At the tail of a UAV, a steel drive tube of 25 mm diameter and 1.5 mm wall must end in a shaft that carries the propeller, with 34 N m at peak and 100 N of forward thrust at up to 1,800 rpm; six are needed a year. Measured aft from the tube's end, two 6005 bearings (25 mm bore, 12 mm wide) start at 20 and 62 mm and must turn tight on the shaft with a loose spacer between them, a loose sleeve fills 74 to 92 mm, and the aluminium hub, with a 20 mm bore and a 6 mm keyway, sits from 92 to 128 mm under a 3 mm washer and an M16 nut. Two 5 mm cross pins, 12 and 38 mm inside the tube, back up the glue.

I turn it from 42CrMo4 bar on centres, so that bearing seats, hub seat and plug run true to each other.

A 21.9 mm plug goes 50 mm into the tube's 22 mm bore and leaves 0.05 mm for glue. The two pin holes are at right angles. A 31 mm collar butts on the tube and stops the first bearing's inner ring. The forward thrust goes from the hub through the sleeve into the inner rings.

The bearing seat is 25.012 mm, a light press. It ends at 91 mm, 1 mm before the hub, so the nut clamps hub, sleeve, rings and spacer against the collar and never against the step.

The hub seat is 19.97 mm, with a keyseat 28 mm long and 3.5 mm deep. At 34 N m the key's side carries 3,400/(22 x 2.5) = 62 MPa, which the aluminium hub stands. An undercut ends the M16 thread.

CAD program (build123d, mm):

```python
"""Propeller shaft. z = 0 is the tube's end."""

from collections import namedtuple
from build123d import *

X, Y, Z = Vector(1, 0, 0), Vector(0, 1, 0), Vector(0, 0, 1)
Bore = namedtuple("Bore", "at along d depth kind", defaults=["drill"])  # kind: drill, flat (bottomed), ream, tap or tap through
PITCH = {3: 0.5, 4: 0.7, 5: 0.8, 6: 1, 8: 1.25, 12: 1.75, 16: 2}
EDGE = 0.4  # chamfer on turned edges
FRAME = 6
FIREWALL_Y = 750
FIRE_SHEET = 0.38
SHAFT_D = 25
SHAFT_WALL = 1.5
SHAFT_PLUG = 50
SHAFT_PINS = (12, 38)
SHAFT_PIN_D = 5
MOUNT = (40, 30)
MOUNT_POST = 90
FIRE_FACE_Y = FIREWALL_Y - FRAME / 2 - FIRE_SHEET
ENGINE_Y = FIRE_FACE_Y - MOUNT_POST - MOUNT[1]
BELT_W = 30
CRANK_KEY = 6
KEY_DEPTH = {4: 2.5, 6: 3.5}
TIGHT = 0.006
VEE_Y, VEE_W, PULLEY_W = 11, 16, BELT_W + 2
PULLEY_Y = VEE_Y + VEE_W
DRIVE_PIN = (10, 35, 9)
END_FLOAT = 5
COUPLING_GAP = DRIVE_PIN[1] - DRIVE_PIN[2] + END_FLOAT
FLANGE_Y = ENGINE_Y + PULLEY_Y + PULLEY_W + COUPLING_GAP
FLANGE_NECK = 16
SHAFT_Y = (FLANGE_Y + FLANGE_NECK, 4010)
BEARINGS = {"6004": (20, 27, 42, 12), "6005": (25, 32, 47, 12), "6806": (30, 34, 42, 7)}  # bore, inner ring, outside, width
TAIL_BEARING_Y = (4030, 4072)
HUB_Y = 4102
HUB_BOSS = 36
HUB_BORE = 20


def along(origin, z_dir, x_dir=None):
    """A place whose z points that way."""
    return Location(Plane(origin=origin, x_dir=x_dir, z_dir=z_dir))


def tap_drill(d):
    return round(d - PITCH[d], 1)


def drill(bores):
    """Takes the holes out of the piece that is being built; a blind thread has three pitches of core hole under it."""
    cutters = []
    for bore in bores:
        mouth = Plane(along(Vector(bore.at) - Vector(bore.along), bore.along) * Rot(Z=30))
        cutters.append(Solid.make_cylinder(bore.d / 2, bore.depth + 1, mouth))
        if bore.kind == "tap":
            cutters.append(Solid.make_cylinder(tap_drill(bore.d) / 2, bore.depth + 1 + 3 * PITCH[bore.d], mouth))
    if cutters:
        add(cutters, mode=Mode.SUBTRACT)


def turned(profile, edge=EDGE):
    """A piece turned about z from its half section (radius, z), counter-clockwise, with its outer edges chamfered."""
    corners = [Vector(p) for p in profile]
    outer = [b for a, b, c in zip(corners[-1:] + corners, corners, corners[1:] + corners[:1]) if b.X > 0 and (b - a).normalized().cross((c - b).normalized()).Z > 0.99]
    with BuildPart() as part:
        with BuildSketch(Plane.XZ) as section:
            Polygon(*profile, align=None)
            if edge:
                chamfer([v for v in section.vertices() if any((Vector(v) - p).length < 1e-6 for p in outer)], edge)
        revolve(axis=Axis.Z)
    return part.part


def cross_pins(end, way):
    """Two pins at right angles through a plug of the shaft, from the tube's end."""
    return [Bore(out * (SHAFT_D / 2) + Z * (end + way * z), -out, SHAFT_PIN_D, SHAFT_D + 2, "ream") for z, out in zip(SHAFT_PINS, (X, Y))]


def hub_key():
    """Middle and length of the hub's key, from the tube's end."""
    return HUB_Y + HUB_BOSS / 2 - SHAFT_Y[1], HUB_BOSS - 8


def hub_thread():
    return HUB_Y + HUB_BOSS + 3 - SHAFT_Y[1], HUB_Y + HUB_BOSS + 26 - SHAFT_Y[1]


plug, (bore, ring, _, _) = SHAFT_D / 2 - SHAFT_WALL - 0.05, BEARINGS["6005"]
collar, seat, (start, end) = TAIL_BEARING_Y[0] - SHAFT_Y[1], HUB_Y - 1 - SHAFT_Y[1], hub_thread()
steps = [(plug, -SHAFT_PLUG), (plug, 0), (ring / 2 - 0.5, 0), (ring / 2 - 0.5, collar), (bore / 2 + TIGHT, collar), (bore / 2 + TIGHT, seat), (HUB_BORE / 2 - 0.015, seat),
         (HUB_BORE / 2 - 0.015, start - 4), (6.5, start - 4), (6.5, start - 1.5), (8, start), (8, end - 1.2), (6.8, end)]
with BuildPart() as shaft:
    add(turned([(0, -SHAFT_PLUG), *steps, (0, end)]))
    with BuildSketch(Plane.YZ.offset(HUB_BORE / 2 - KEY_DEPTH[CRANK_KEY])):
        with Locations((0, hub_key()[0])):
            SlotOverall(hub_key()[1], CRANK_KEY, rotation=90)
    extrude(amount=CRANK_KEY, mode=Mode.SUBTRACT)
    drill(cross_pins(0, -1))

result = shaft.part
```
